A drone's landing leg folds outward by 60° on this part, which holds the leg's tube and locks it. Distances run down the leg from the hinge's axis.

- The lug between the two sides is 8.5 mm thick and rounded to 20 mm about the hinge. Flats at the ends of its arc stop the leg.
- The hinge is a shoulder screw, 6 mm across with 20 mm of grip.
- A detent pin, 5 mm across with 20 mm of grip, crosses at 13.5 mm, parallel to the hinge.
- The tube is 25 mm outside and 23 mm inside, and starts at 24 mm. It has a 2.9 mm cross hole at 42 mm, parallel to the hinge, for an M2.5 × 30 bolt with a lock nut.
- A landing puts 9.4 N m on the hinge, so the pin carries 700 N.
- Outdoor use; 600 a year.

Most of this shape is round, so it is turned to 29 mm from 6061-T6 bar, and only the cheeks and two flat spots are milled. At 600 a year that avoids a mould, and metal holds the pin's hole true under repeated shocks.

The slot is 8.7 mm wide and ends 20.1 mm below the hinge's axis: the lug turns in it with 0.1 mm to spare at its arc, and its flats meet the slot's floor. Each cheek is 5.5 mm thick and 16 mm wide. Together they are 19.8 mm across, just under the 20 mm grip of screw and pin. Half of 700 N on each 5.1 mm lock hole presses with about 12 MPa.

Below a 3.9 mm web, the tube's socket is 25.2 mm wide and 32 mm deep, with a 1.9 mm wall. The tube is bonded in and cross-bolted. Flat spots 8 mm wide, 26.8 mm apart, seat the bolt's head and nut on the round wall.

The part in build123d (millimetres):

```python
"""Leg clevis. About the hinge; the leg runs down -z."""

from build123d import *

UP = (Align.CENTER, Align.CENTER, Align.MIN)
DOWN = (Align.CENTER, Align.CENTER, Align.MAX)
M25_CLEAR = 2.9
SOCKET_BORE = 25.2
LUG_T = 8.5
LUG_R = 20
HINGE_D = 6
LOCK_R = 13.5
LOCK_HOLE = 5.1
CLEVIS_D, CLEVIS_L, CLEVIS_W, CLEVIS_SLOT, CLEVIS_FLOOR = 29, 56, 19.8, LUG_T + 0.2, LUG_R + 0.1
CHEEK_W, CHEEK_FILLET, CLEVIS_SEAT, CLEVIS_BOLT, CLEVIS_SPOT, SPOT_D = 16, 4.5, 24, 42, 13.4, 8


def cheek_sketch():
    with BuildSketch() as cheek:
        Circle(CHEEK_W / 2)
        Rectangle(CHEEK_W, CLEVIS_L, align=(Align.CENTER, Align.MAX))
        with Locations((0, -CLEVIS_FLOOR)):
            Rectangle(2 * CLEVIS_D, CLEVIS_L, align=(Align.CENTER, Align.MAX))
        fillet(cheek.vertices().filter_by(lambda v: abs(v.X) < CHEEK_W and v.Y < -1), CHEEK_FILLET)
    return cheek.sketch


cheek = Plane.XZ * cheek_sketch()
with BuildPart() as clevis:
    with Locations((0, 0, CHEEK_W / 2)):
        Cylinder(CLEVIS_D / 2, CLEVIS_L + CHEEK_W / 2, align=DOWN)
    with Locations((0, 0, -CLEVIS_SEAT)):
        Cylinder(SOCKET_BORE / 2, CLEVIS_L, align=DOWN, mode=Mode.SUBTRACT)
    chamfer(clevis.edges().group_by(Axis.Z)[0], 0.5)
    extrude(cheek, CLEVIS_D, both=True, mode=Mode.INTERSECT)
    with Locations((0, 0, -CLEVIS_FLOOR)):
        Box(CLEVIS_D, CLEVIS_SLOT, CLEVIS_L, align=UP, mode=Mode.SUBTRACT)
        with GridLocations(0, CLEVIS_W + CLEVIS_D, 1, 2):
            Box(CLEVIS_D, CLEVIS_D, CLEVIS_L, align=UP, mode=Mode.SUBTRACT)
    for depth, d in ((0, HINGE_D), (LOCK_R, LOCK_HOLE), (CLEVIS_BOLT, M25_CLEAR)):
        with Locations(Location((0, 0, -depth), (90, 0, 0))):
            Cylinder(d / 2, 2 * CLEVIS_D, mode=Mode.SUBTRACT)
    with Locations(*[Location((0, side * CLEVIS_SPOT, -CLEVIS_BOLT), (-90 * side, 0, 0)) for side in (-1, 1)]):
        Cylinder(SPOT_D / 2, 2, align=UP, mode=Mode.SUBTRACT)

result = clevis.part
```
